The service port of a vacuum trap has a hand valve whose metal seat may leak slightly. This plug closes the port beyond the valve and is the final seal. Distances are measured back from the plane where it touches the gasket.

- Gasket: nickel, 11.9 mm outside, 5.6 mm bore, 0.7 mm thick. The port opposite presses it with a rounded bead on a 7.85 mm circle.
- A 9/16-18 nut pulls the plug home. Inside it is 12.9 mm wide as far as a shoulder at 4.8 mm, then has a 9.1 mm hole that ends at 7.9 mm.
- The nut must turn while the plug stands still, and the two must come away together without parting.
- Leak below 1e-8 mbar·l/s at 1e-6 mbar; baked at 150 °C.
- Meets thin ammonia and hydrogen chloride.
- 40 mm is free beyond the nut.
- Make 200 a year.

Nickel seals when a narrow ridge sinks into it, so the face carries a rounded bead 2 mm wide and 0.4 mm high on the same 7.85 mm circle as the port's. The two beads pinch the gasket from both sides.

Behind the face a 12.65 mm collar ends at 4.8 mm, where the nut's shoulder bears. It has 0.12 mm a side in the nut's 12.9 mm bore, which keeps the bead centred.

The neck carries a catalogue retaining ring, 11 mm outside, which can't pass the nut's 9.1 mm hole. That ring suits shafts of 6 to 8 mm, so the neck is 7 mm, with a groove 5 mm in diameter. The groove starts at 8.5 mm, 0.6 mm beyond the nut, so the ring never pinches the nut, which can turn on the plug. The neck runs on round to 11.5 mm to back the ring.

While the nut is tightened, its shoulder drags the collar round at a mean radius of 5.4 mm, and the gasket grips the bead at only 3.9 mm. With like friction that grip is 72% of the drag, so a plug with a plain round neck would turn too and its bead would scuff the nickel. The neck therefore goes on to 15.5 mm, with two flats 5.5 mm across over its last 4 mm: one spanner holds the plug by them while another turns the nut. The neck ends 7.6 mm beyond the nut, where 40 mm is free.

The plug is turned from 316L, which bears the chloride, then its flats are milled and it is electropolished. The face has a blind hollow, 4.6 mm across, that ends 3 mm behind the bead's tip.

The part in OpenSCAD (millimetres):

```openscad
// Port plug.

$fn = 96;

EDGE = 0.5;
FS_BORE = 4.6;
BEAD_D = 7.85;
BEAD_H = 0.4;
BEAD_W = 2;
FS_HEAD_D = 11.4;
FS_HEAD = 3;
FS_COLLAR_D = 12.65;
FS_COLLAR = 4.8;
FS_NECK = 8.5;
PLUG_L = 15.5;
PLUG_NECK_D = 7;
FLATS_AF = 5.5;
FLATS_L = 4;
PLUG_HOLLOW = 3;
CLIP_GROOVE_D = 5;
CLIP_GROOVE_W = 0.75;

// The bead of a face seal, from its inner foot to its outer one, the tip at z = 0.
function bead(steps = 24) =
    let (
        r = (pow(BEAD_W / 2, 2) + pow(BEAD_H, 2)) / (2 * BEAD_H),
        half = asin(BEAD_W / 2 / r)
    )
    [for (i = [0 : steps])
        let (a = half * (2 * i / steps - 1))
        [BEAD_D / 2 + r * sin(a), r * (cos(a) - 1)]];

module turned_plug() {
    rotate_extrude()
        polygon(concat(
            // bore
            [
                [0, -PLUG_HOLLOW],
                [FS_BORE / 2, -PLUG_HOLLOW],
                [FS_BORE / 2, -BEAD_H]
            ],
            bead(),
            // head and collar
            [
                [FS_HEAD_D / 2, -BEAD_H],
                [FS_HEAD_D / 2, -FS_HEAD],
                [FS_COLLAR_D / 2, -FS_HEAD],
                [FS_COLLAR_D / 2, -FS_COLLAR]
            ],
            // neck, with the clip's groove
            [
                [PLUG_NECK_D / 2, -FS_COLLAR],
                [PLUG_NECK_D / 2, -FS_NECK],
                [CLIP_GROOVE_D / 2, -FS_NECK],
                [CLIP_GROOVE_D / 2, -FS_NECK - CLIP_GROOVE_W],
                [PLUG_NECK_D / 2, -FS_NECK - CLIP_GROOVE_W],
                [PLUG_NECK_D / 2, -PLUG_L + EDGE],
                [PLUG_NECK_D / 2 - EDGE, -PLUG_L],
                [0, -PLUG_L]
            ]
        ));
}

// Two flats at the neck's end let a spanner hold the plug while the nut turns.
module plug() {
    difference() {
        turned_plug();
        for (side = [-1, 1])
            translate([side * (FLATS_AF + PLUG_NECK_D) / 2, 0, -PLUG_L])
                cube([PLUG_NECK_D, PLUG_NECK_D, 2 * FLATS_L], center = true);
    }
}

plug();
```
